- A dark lip under a robot's head that hides the edge of the neck's opening. It moves with the head and carries no load but a child's hand.
- Datum: the nod axis, on the neck's middle line; y rearward, z up.
- Neck sleeve, which stands still: a rounded rectangle, 116 wide and 90 deep.
- The head nods 21° down and 11° up, stops included. Its servo gives 2 N·m, 4 at peak. The head weighs about 1.7 kg, centred near y -44, z 120.
- Ring on the torso, below the lip: 136 wide and 104 deep, top at z -39.5.
- Head skin above it, along the middle: z -9 at y -74, -10 at -34, -9 at 11, -5 at 43, +4 at 66. At x ±75 it lies about 2 higher.
- Fixing: the head's metal frame, whose rear face leans back 4°, has two M3 clearance holes at x ±12, y -88, z 57. The skin is open between there and the neck: 120 wide with square corners, from y -65 back.
- 40 a year.

The upper face has to follow a curved, leaning skin. Sintering PA12 gives that shape without a tool, and dye makes it dark.

The opening is 120 wide and 110 deep, set 2 forward. Sideways the head only nods, so 2 mm a side is enough. Fore and aft it needs more: at 21° down the front edge swings back to within about 2.5 of the sleeve. The price is a 12 mm gap in front at rest, which closes on a finger when the head nods. An 8 mm finger is squeezed there with up to 190 N: the servo's peak of 4 N·m and 1.1 from the head's weight, over the 26.6 mm that the edge then lies below the axis. Under the lip's front is a second trap, where 23 mm above the torso's ring closes to under 3, and behind the neck a third, where 8 mm closes to 4 as the head lifts. This part can't cure that, so the designer of the servo's control is asked to hold it, before the part is made, to within 0.5 N·m of the torque that carries the head, which is 0.7 at rest and 1.4 at 21° down. That leaves 19 N on the finger in front and 31 behind. The servo must also turn back as soon as something stops the head.

Round the opening runs a lip 15 wide at the sides and 8 front and rear. Its flat underside lies 16 below the axis. At the front and along most of the sides its top stays 0.4 off the skin, which makes it 6 to 8 thick; at the rear it is 12.

The lip alone wouldn't hide the whole opening in the skin: its rounded front corners would leave a hole at each side, 8.7 deep at x ±60. So a brim about 3 thick runs along the top of its front, with square corners, out to x ±62 and y -67. That is 2 past the opening's edges. The brim's underside lies 3 above the lip's, so that at 21° down it stays further from the torso's ring than the lip does.

A single ear, 36 wide, climbs from the front of the lip to the frame. It is 4 thick at its two screws.

The part in FreeCAD (millimetres):

```python
"""Head collar. The dark lip under the head, with an ear that reaches the head's metal frame, here called the carrier. Drawn upright, with z from the floor: the nod axis lies at y 0, z 838."""

import math
import FreeCAD as App
import Part
from FreeCAD import Vector

X, Y, Z = Vector(1, 0, 0), Vector(0, 1, 0), Vector(0, 0, 1)
CLEAR = {2: 2.4, 2.5: 2.9, 3: 3.4, 4: 4.5, 5: 5.5, 6: 6.6, 8: 9}  # clearance holes
WALL = 2.5  # sintered covers
NECK_W = 116
NECK_N = 3.2
HEAD_Z, HEAD_LEAN, HEAD_SEAM = 957, 4, -56
HEAD_ROWS = [(-88, 158, -126, 124, 4.2), (-82, 163, -130, 129, 4.2), (-65, 170, -133, 136, 4), (-25, 168, -131, 134, 3.8), (20, 165, -127, 131, 3.7), (52, 159, -121, 126, 3.6),
             (74, 145, -110, 114, 3.5), (87, 120, -91, 93, 3.3), (94, 82, -62, 62, 3), (97, 30, -23, 23, 2.6)]


def sin(a):
    return math.sin(math.radians(a))


def cos(a):
    return math.cos(math.radians(a))


def oval(a, b, n, plane, middle=0):
    """A closed curve between an ellipse (n = 2) and a rectangle, with half axes a and b."""
    points = []
    for t in range(-90, 270, 9):
        u, v = [c * (abs(cos(t)) ** n + abs(sin(t)) ** n) ** (-1 / n) for c in (cos(t), sin(t))]
        points.append(plane.multVec(Vector(a * u, middle + b * v, 0)))
    curve = Part.BSplineCurve()
    curve.interpolate(Points=points, PeriodicFlag=True, Parameters=[float(i) for i in range(41)])
    return Part.Wire([curve.toShape()])


def even(rows, count=20):
    """Rows at even steps, on curves that pass through the given ones and never overshoot them."""
    steps = [math.hypot(b[0] - a[0], max(abs(v - u) for u, v in zip(a[1:4], b[1:4]))) for a, b in zip(rows, rows[1:])]
    rates = [[(v - u) / h for u, v in zip(a, b)] for a, b, h in zip(rows, rows[1:], steps)]
    slopes = [rates[0], *([2 * p * q / (p + q) if p * q > 0 else 0 for p, q in zip(a, b)] for a, b in zip(rates, rates[1:])), rates[-1]]
    out = []
    for i in range(count):
        s, k = i * sum(steps) / (count - 1), 0
        while k < len(steps) - 1 and s > steps[k]:
            s, k = s - steps[k], k + 1
        t, h = s / steps[k], steps[k]
        out.append([(1 + 2 * t) * (1 - t) ** 2 * a + t * (1 - t) ** 2 * h * p + t * t * (3 - 2 * t) * b + t * t * (t - 1) * h * q for a, b, p, q in zip(rows[k], rows[k + 1], slopes[k], slopes[k + 1])])
    return out


def sculpted(rows, wall, plane_at):
    """A smooth body through rows, closed at the last; with a wall, the room inside it, which runs out past the first."""
    first, last = rows[0][0], rows[-1][0]
    wide, low, high = max(r[1] for r in rows), min(r[2] for r in rows), max(r[3] for r in rows)
    wires = []
    for s, half, lo, hi, n in even(rows):
        s += ((last - s) * -0.2 * bool(wall) - (s - first) * wall) / (last - first)
        half, lo, hi = half * (1 - wall / wide), lo * (1 + wall / low), hi * (1 - wall / high)
        wires.append(oval(half, (hi - lo) / 2, n, plane_at(s), (hi + lo) / 2))
    return Part.makeLoft(wires, True, False, False, 8)


def head_body(wall=0.0):
    return sculpted(HEAD_ROWS, wall, lambda y: App.Placement(Vector(0, y, 0), App.Rotation(X, 90)))


HEAD = App.Placement(Vector(0, 0, HEAD_Z), App.Rotation(X, -HEAD_LEAN))
HEAD_FRONT = HEAD_ROWS[0][0]
CARRIER_Y, CARRIER_T = HEAD_FRONT + WALL, 2
EAR_SCREWS = [(-12, -68), (12, -68)]
HEAD_HOLE, HEAD_HOLE_N = (NECK_W / 2 + 2, 55, -2), NECK_N + 0.6  # half width, half depth, middle: room to nod
COLLAR_Z = 821


def level(z):
    return App.Placement(Vector(0, 0, z), App.Rotation())


def neck_opening():
    a, b, y = HEAD_HOLE
    return Part.Face(oval(a, b, HEAD_HOLE_N, level(COLLAR_Z - 2), y)).extrude(Z * 24)


a, b, y = HEAD_HOLE
back = CARRIER_Y + CARRIER_T

points = [(back, -60), (back, -76), (HEAD_SEAM + 4, -118), (HEAD_SEAM + 4, -136), (HEAD_SEAM + 9, -136), (HEAD_SEAM + 9, -116), (back + 4, -74), (back + 4, -60)]
ear = Part.Face(Part.makePolygon([Vector(-18, *p) for p in points + points[:1]])).extrude(X * 36)
for x, z in EAR_SCREWS:
    ear = ear.cut(Part.makeCylinder(CLEAR[3] / 2, 4, Vector(x, back, z), Y))

part = Part.Face(oval(a + 15, b + 8, HEAD_HOLE_N, level(COLLAR_Z + 1), y)).extrude(Z * 12)
brim = Part.makeBox(2 * (a + 2), 17, 6, Vector(-a - 2, -67, COLLAR_Z + 4))  # brim over the square front corners of the skin's opening; the skin trims its top
part = part.fuse(brim)
part = part.cut(head_body(-0.4).transformed(HEAD.toMatrix()))
part = part.fuse(ear.transformed(HEAD.toMatrix()))
part = part.cut(neck_opening())

result = part
Part.show(result)
```
